A towing hitch has to bolt to the rear of a small tracked vehicle, on a hollow square beam of 60 mm with 6 mm walls that nobody can reach into. Design the piece that gives its screws a hold: measured from the beam's middle, two M10 screws stand 40 mm to each side, on the beam's centre line, and pass a 6 mm hitch base 140 mm wide and 2 mm washers. The screws are 20 mm long, and the beam's wall has a 13 mm hole behind each. The hitch pulls straight back with 2,200 N, in rain and mud, and 40 vehicles are built a year.

Nobody can reach into the beam, so nuts are out, and an M10 screw finds no thread in the 13 mm holes of its wall. Even tapped instead, 6 mm of wall would give it only four threads. A plate welded on the outside solves both: 10 mm of mild steel S235 gives each screw a full diameter of thread. The screws reach 20 - 6 - 2 = 12 mm in, so their ends stand 2 mm out of the pad's back, in the beam's holes. A straight pull loads each with 2,200 / 2 = 1,100 N, which is little for M10.

The pad is a laser-cut rectangle, 116 x 40 mm, with two tapped holes 80 mm apart. That leaves 18 mm from each hole's centre to the end, and puts the weld well away from the threads. It is narrower than the hitch's base is wide, so the base covers it. The corners have a 6 mm radius, so that the weld can run round without stopping. S235 welds to the beam without preparation and is coated with it.

CAD program (build123d, mm):

```python
"""Tapped pad."""

import math
from functools import cache
from build123d import *

PAD_T = 10
PAD_BOLTS = 80


def path(points, closed=False):
    """Lines through (x, y) or (x, y, radius), with those corners rounded."""
    spots, corners = [Vector(p[0], p[1]) for p in points], []
    for k, p in enumerate(spots):
        r = points[k][2] if len(points[k]) > 2 else 0
        if not r:
            corners.append((p, None, p))
            continue
        a, b = (spots[k - 1] - p).normalized(), (spots[(k + 1) % len(spots)] - p).normalized()
        half = math.radians(a.get_angle(b)) / 2
        reach = r / math.tan(half)
        corners.append((p + a * reach, p + (a + b).normalized() * (r / math.sin(half) - r), p + b * reach))
    edges = []
    for k, (start, middle, end) in enumerate(corners):
        if middle is not None:
            edges.append(Edge.make_three_point_arc(start, middle, end))
        following = corners[(k + 1) % len(corners)][0]
        if (closed or k + 1 < len(corners)) and (following - end).length > 1e-6:
            edges.append(Edge.make_line(end, following))
    return Wire(edges)


def outline(points):
    area = sum(a[0] * b[1] - a[1] * b[0] for a, b in zip(points, [*points[1:], points[0]]))
    return Face(path(points if area > 0 else points[::-1], True))


def panel(x0, x1, y0, y1, r=0):
    return outline([(x0, y0, r), (x1, y0, r), (x1, y1, r), (x0, y1, r)])


def holes(d, points, plane=Plane.XY, depth=None):
    """Holes at these points of a plane: through all, or so deep under it."""
    with Locations(plane), Locations(*points):
        Cylinder(d / 2, depth or 2000, align=(Align.CENTER, Align.CENTER, Align.MAX if depth else Align.CENTER), mode=Mode.SUBTRACT)


def block(x0, x1, y0, y1, z0, z1, r=0, mode=Mode.ADD):
    extrude(Plane.XY.offset(z0) * panel(x0, x1, y0, y1, r), z1 - z0, mode=mode)


@cache
def make_tapped_pad():
    with BuildPart() as piece:
        block(-58, 58, -20, 20, 0, PAD_T, 6)
        holes(10, [(s * PAD_BOLTS / 2, 0) for s in (-1, 1)])
    return piece.part


result = make_tapped_pad()
```
